A wearing skid under the tail of a tracked robot is held up against the hull by one M8 × 75 bolt on each side, and this piece gives the bolt's head its seat. The bolt runs upright, its axis 8 mm outside the hull's flat steel side plate, and the seat must lie 75 mm above the skid's underside. The moving belt passes 26 mm outside the plate and needs at least 8 mm of air. The plate ends 23 mm behind the bolt. Ground forces press the skid straight against the hull, so the seat carries only the clamping force, set at 3 kN. It lives in mud and water; 80 are needed a year.

With the belt so near, the seat can only be a short shelf. A piece of 6 mm S235 plate, laser-cut and welded edge-on to the side plate, stands out 16 mm and leaves 10 mm to the belt.

It is 36 mm long, which spreads the bending. The bolt's cap head, 13 mm across, comes within 1.5 mm of the side plate, so no weld may run past it. The piece gets 4 mm fillets above and below, 11 mm long at each end; the middle 14 mm stays free of weld, and its joint is closed flush with sealant. At the weld, 3,000 N × 8 mm then acts on a section of 22 × 6² / 6 = 132 mm³, or 182 MPa, against a yield of 235 MPa. The full tightening force of an M8 bolt, 10 kN or more, would exceed the yield of S235. The bolt is therefore tightened lightly and secured with thread locker.

The hole is 8.5 mm, close round the bolt. Both outer corners are rounded to 10 mm, so that the belt or a passing hose finds no sharp corner.

CAD program (CadQuery, mm):

```python
"""Skid lug. The origin lies on the bolt's axis, in the lower face; x points away from the side plate, which is at x = -8, and the bolt's head sits on z = 6."""

import cadquery as cq

TUB_X = 165
TUB_T = 6
TUB_OUT = TUB_X + TUB_T
SKID_L = 374
SKID_BOLT_X = 179

side = TUB_OUT - SKID_BOLT_X
end = SKID_L / 2 - SKID_BOLT_X

result = (
    cq.Workplane("XY")
    .moveTo((side + end) / 2, 0)
    .rect(end - side, 36)
    .extrude(TUB_T)
    .edges("|Z and >X")
    .fillet(10)
    .cut(cq.Workplane("XY").circle(8.5 / 2).extrude(TUB_T))
)
```
